A servo rotor needs a plate at each end of its core, to keep the magnets in place endwise and to give metal that can be drilled away for balancing.

The plate presses onto a shaft seat 20.04 mm across. It lies against a steel core with eight flats, 15.5 mm from the axis. On these sit magnets with round backs at 38.2 mm diameter, each 0.3 mm shorter than its half of the core. A glass bandage is wound over magnets and plates together and must find a continuous surface.

The rotor turns at 7,500 rpm. The plate touches north and south poles at once and must not lead flux between them. We need 40,000 a year.

Steel would short the flux from pole to pole, so the plate must be non-magnetic. Brass C360 is also dense, which makes each balancing hole count, and it turns quickly. The plates are parted from tube, which wastes less than solid bar.

The outside is 38.2 mm, flush with the magnets' backs, so the bandage runs across without a step. The bore is 20 H7, pressed on with 0.01 to 0.05 mm of interference.

A thickness of 4 mm leaves room for blind holes in the end face. A hole 4 mm wide and 3 mm deep, measured to the drill's point, removes about 0.23 g, which at 15 mm radius corrects about 3.5 g mm. The point is 1.2 mm long, so a hole 3 mm deep at full width would break through.

Both faces are flat and alike, so the plate fits either way round and either end of the rotor. It bears on the core and not on the slightly shorter magnets, which are brittle. Chamfers of 0.5 mm at both edges of the bore lead it onto the shaft.

The part in FreeCAD (millimetres):

```python
"""Rotor end plate. Holds the magnets endwise, and gives the metal that balancing drills away."""

import FreeCAD as App
import Part
from FreeCAD import Vector

LEAD_IN = 0.5
CORE_D = 20
MAGNET_D = 38.2
END_PLATE_T = 4


def half_section(*corners):
    """The section that a round piece is revolved from: corners are (radius, z)."""
    points = [Vector(r, 0, z) for r, z in corners]
    return Part.Face(Part.makePolygon(points + points[:1]))


inner, outer, c = CORE_D / 2, MAGNET_D / 2, LEAD_IN
section = half_section((inner + c, 0), (outer, 0), (outer, END_PLATE_T), (inner + c, END_PLATE_T), (inner, END_PLATE_T - c), (inner, c))
plate = section.revolve(Vector(0, 0, 0), Vector(0, 0, 1), 360)

result = plate
Part.show(result)
```
